- Where it sits: at the top of a pallet truck's battery box, on each end, between the steel side and the plastic lid.
- What it does: closes the gap between them, and keeps the lid from shifting sideways.
- Datum: the front end of the side's top edge, on its inner face; y rearward, z up.
- The side is 8 mm thick and runs from y 0 to 256.
- A front wall, y 22 to 42, ends flush with the side's inner face and rises to z 49.
- A rear wall's front face stands at y 236.
- The lid's rim lies at z 49, from y 25 to 265, and its end is 1 mm inboard of the side's inner face. The lid slides 9 mm rearward and then lifts off.
- Load: only the lid's push. Indoors.
- 300 a year.

Little force acts here, so a flat strip of 4 mm S235, cut by laser, is enough. At half the side's thickness, and flush with its inner face, it leaves a 4 mm ledge outside for a fillet weld. Its inner face also closes against the end of the front wall, which gives it a second weld.

The strip runs from y 0 to 236, where the rear wall takes over. It must stand higher than the lid's rim to hold the lid. Its top edge therefore rises to about z 66, some 17 mm above the rim, and leaves the lid 1 mm of play at that end. Toward the rear it falls to about z 51 in a long curve. Rounded corners leave no point to catch the hands that lift the lid. But the laser leaves the exposed edge sharp along both faces, where it can cut a hand. Both are therefore rounded to 0.5 mm before the strip is welded on. Only the foot, which is welded to the side, stays square.

The model, in CadQuery:

```python
"""Top rail. The brief's datum lies here at x 0, y 366 and z 693."""

import cadquery as cq

BOX_FRONT = 350
BOX_REAR = 622
BOX_SEAM = 693
FRONT_WALL_Y = 388
FRONT_WALL_T = 20
REAR_WALL_T = 20
BAY_Y = (FRONT_WALL_Y + FRONT_WALL_T, BOX_REAR - REAR_WALL_T)
STRIP_T = 4
STRIP_EDGE_R = 0.5

# Upper corners of the rail: y, z and radius
crown = [(BAY_Y[1], 744, 14), (490, 760, 600), (395, 758, 25), (BOX_FRONT + 16, 748, 6)]

rail = (
    cq.Workplane("YZ")
    .polyline([(BOX_FRONT + 16, BOX_SEAM), (BAY_Y[1], BOX_SEAM)] + [(y, z) for y, z, _ in crown])
    .close()
    .extrude(STRIP_T)
)
for y, z, radius in crown:
    corner = cq.selectors.NearestToPointSelector((STRIP_T / 2, y, z))
    rail = rail.edges("|X").edges(corner).fillet(radius)

# safe to the hand; the foot stays square for its weld
rail = rail.faces("<X or >X").edges("not <Z").fillet(STRIP_EDGE_R)

result = rail
```
